Needed: 6,000 tyres a year for powered skateboard wheels, each on a glass-filled nylon core that drives it with 3 N·m and passes on shocks of 1.5 kN. Measured from its inner end, the core is 56.9 mm long and tapers from 67 to 65.8 mm across, with 18 lengthwise ribs 1 mm high that narrow from 3.2 mm wide at the inner end to 2 mm at the outer. Beyond its inner end turns a 64 mm flange, beyond its outer end a 64.2 mm retaining plate, and at 12° of lean, which must stay free, the deck comes within 41 mm of the axle. It runs on wet roads and kerbs.

Grip, wear and cushioning ask for urethane; as TPU it can be injection-moulded straight over the core. The ribs then key it against turning: 3 N·m is about 88 N at their radius, or 5 N a rib.

The tyre is 80 mm across, which stays 1 mm inside the deck's reach and leaves about 6.5 mm of urethane between the ribs. It is 61.5 mm wide and runs past both ends of the core, lapping their outer edges by about 0.5 mm, so that it can't creep off sideways. Its openings there stay clear of the flange and the retaining plate.

The tread is crowned by 0.3 mm. Over 28 mm each way that is 0.6° of draft, so the mould parts at the crown and both halves release. The outer shoulder is rounded.

CAD program (CadQuery, mm):

```python
"""Tyre. z runs outward along the axle; the core's inner end is at z = 2.5."""

import cadquery as cq

CAN_D = 63
CAN_Z = 2.5
CAN_TAPER = 0.6
CAP_FACE = 59.5
TYRE_D, TYRE_INNER, TREAD_START, TREAD_END, TYRE_OUTER = 80, 0.5, 4, 60, 62

CORE_END = CAP_FACE - 0.1


def make_tyre_core():
    outline = (
        cq.Sketch()
        .circle(CAN_D / 2 + 2)
        .parray(CAN_D / 2 + 2, 0, 360, 18)  # ribs that key the urethane
        .rect(2, 3.2)
        .reset()
        .clean()
    )
    return (
        cq.Workplane("XY", origin=(0, 0, CAN_Z))
        .placeSketch(outline)
        .extrude(CORE_END - CAN_Z, taper=CAN_TAPER)
    )


def tyre_body():
    r, middle = TYRE_D / 2, (TREAD_START + TREAD_END) / 2
    return (
        cq.Workplane("XZ")
        .moveTo(r - 0.3, TREAD_END)
        .radiusArc((35, TYRE_OUTER), -8)
        .polyline(
            [
                (32.6, TYRE_OUTER),
                (32.5, CORE_END),
                (31.5, CORE_END),
                (32.4, CAN_Z),
                (33, CAN_Z),
                (33.3, TYRE_INNER),
                (34.5, TYRE_INNER),
                (r - 0.3, TREAD_START),
                (r, middle),
            ],
            includeCurrent=True,
        )
        .close()
        .revolve(360, (0, 0, 0), (0, 1, 0))
    )


result = tyre_body().cut(make_tyre_core())
```
